- Spacer under the head of a long clamp bolt that locks a spring coiler's mandrel slide.
- The bolt, M20 × 300, runs backward from the slide. Its head has to be reached with a long key through a slot, 44 wide, in the machine's rear wall. The sleeve should also be able to pass that slot.
- Measured back from the front wall's face, in mm: the sleeve bears at 164.5 on a steel arm with a 22 hole, and at 284 on a hard washer, 21 × 37 × 3.
- The bolt is tightened to 175 kN, and slackened and tightened again at each change of spring.
- Surroundings: oily, closed in.
- One a machine, 40 a year.

This is a column in pure compression, so a piece of tube does the job. Only its length, 119.5 mm, needs machining: both ends are faced square, because a slanting end would bend the bolt.

The bore is 22 mm, 1 mm clear of the bolt on each side. The outside is 38, about as wide as the washer, and passes the 44 slot with 3 mm a side.

The section is π/4 × (38² - 22²) = 754 mm², which gives 175,000/754 = 232 N/mm². At the end faces the 0.5 mm chamfers leave 660 mm² and 265 N/mm². S355 yields at 355, so the sleeve doesn't shorten over repeated tightening; mild steel S235 would yield at the ends. It is far too short for its width to buckle.

Precision tube comes with both diameters ready. Blackening is enough protection in oil.

The model, in OpenSCAD:

```openscad
// Upper clamp sleeve.

$fn = 96;

WALL_T = 50;
LIFT_FLANGE = [100, 25];
LIFT_CLAMP = [72, 48, 14];
CLAMP_BOLT_L = 300;
CLAMP_WASHER = [21, 37, 3];
CLAMP_SLEEVE = [22, 38];
CLAMP_HEAD_Z = LIFT_CLAMP[2] - 1 - CLAMP_BOLT_L;
LIFT_ARM_T = 89.5;

LIFT_BACK = -WALL_T - LIFT_FLANGE[1];

foot = LIFT_BACK - LIFT_ARM_T;

// A turned ring from z = start to z = end, with a chamfer on each of its four edges.
module ring(start, end, d, bore, edge) {
    ro = d / 2;
    ri = bore / 2;
    rotate_extrude()
        polygon([
            [ri + edge, start],
            [ro - edge, start],
            [ro, start + edge],
            [ro, end - edge],
            [ro - edge, end],
            [ri + edge, end],
            [ri, end - edge],
            [ri, start + edge]
        ]);
}

module sleeve() {
    ring(CLAMP_HEAD_Z + CLAMP_WASHER[2], foot, d = CLAMP_SLEEVE[1], bore = CLAMP_SLEEVE[0], edge = 0.5);
}

sleeve();
```
